A therapy glove is tightened by a palm strap, which a helper presses onto the loop-faced cuff and peels off again after each session. Your part makes that grip.

The strap is soft stretch fabric, 2 mm thick and 30 mm wide, and its free end has corner radii of 13 mm. Measured from that end, the strap is flat for the first 60 mm. The cuff's face opposite is loop pile. Assume that a 20 N tug on the glove's hose lands wholly on this strap, along its length.

Helpers are often elderly, so the end must be easy to lift. Nothing may scratch the hand beside it. 30,000 a year are needed.

The cuff already offers loop pile, so the strap needs only hook tape, 1 mm thick and die-cut. It can be pressed down anywhere on the cuff, which gives the adjustment for free.

The patch is 18 x 28 mm, about 490 mm². A 20 N tug along the strap loads it with 41 kPa in shear, below the 70 kPa or so that common hook tape holds.

At 18 mm it is narrower than the 30 mm strap, so 6 mm of soft fabric lies beside the hooks on each side. Centred 23 mm from the strap's end, it leaves 9 mm without hooks as a tab to lift. The corners have a 4 mm radius, so they do not start to peel and a box stitch can run round them.

CAD program (CadQuery, mm):

```python
"""Strap hook patch."""

import cadquery as cq

HOOK = 1  # hook tape
PATCH_W = 18
PATCH_L = 28

result = (
    cq.Workplane("XY")
    .rect(PATCH_W, PATCH_L)
    .extrude(-HOOK)
    .edges("|Z")
    .fillet(4)
)
```
